A driverless hospital vehicle has a hatch in its floor, under the nose. The front safety scanner stands on the hatch and comes down with it. One piece on each side must hold the hatch up.

Measured from the vehicle's centre line and the nose's outer face:
- The floor is 6 mm steel. Its opening reaches 105 mm to each side and 174 mm back.
- The hatch's foot is 6 mm thick, 208 mm wide and flush with the floor. It takes M6 countersunk screws, 16 mm long, from below, at 93 mm to each side and at 30 and 130 mm back.
- The scanner reaches 78 mm to each side and must pass down between the two pieces.
- The hatch's full-width upright stands from 160 to 166 mm back and must also pass.
- Hatch and scanner weigh 7 kg; allow for jolts of 3 g.
- 120 pieces a year.

The piece must bridge the edge of the opening: fixed to the floor on one side, with threads over the hatch on the other.

I cut it from 10 mm S235 plate and weld it to the floor's top. It runs from 82 to 125 mm off the centre line. That leaves 20 mm on the floor for the weld and 4 mm beside the scanner as it comes down. Lengthwise it runs from 15 to 145 mm, so the hatch's upright passes 15 mm behind it.

Two M6 threads go right through. A 16 mm screw passes 6 mm of hatch and fills the full 10 mm of thread. The load is small: 7 kg at 3 g is 206 N, or 52 N per screw.

Because the plate is flat and its threads are open at both ends, the same piece turned over serves the other side. Laser cutting and tapping are the only work before welding.

CAD program (build123d, mm):

```python
"""Hatch cleat."""

from build123d import *

HATCH_SCREW_X = 93
HATCH_SCREW_Y = (30, 130)
CLEAT_X = (82, 125)
CLEAT_T = 10


def block(x, y, z, mode=Mode.ADD):
    with Locations((sum(x) / 2, sum(y) / 2, sum(z) / 2)):
        Box(abs(x[1] - x[0]), abs(y[1] - y[0]), abs(z[1] - z[0]), mode=mode)


def holes(d, spots, plane=Plane.XY, depth=None):
    """Holes at (u, v) of a plane: right through, or so deep against its normal."""
    with Locations(*[plane.location * Pos(u, v, -depth / 2 if depth else 0) for u, v in spots]):
        Cylinder(d / 2, depth or 4000, mode=Mode.SUBTRACT)


with BuildPart() as p:
    block(CLEAT_X, (HATCH_SCREW_Y[0] - 15, HATCH_SCREW_Y[1] + 15), (-CLEAT_T / 2, CLEAT_T / 2))
    holes(6, [(HATCH_SCREW_X, y) for y in HATCH_SCREW_Y])

result = p.part
```
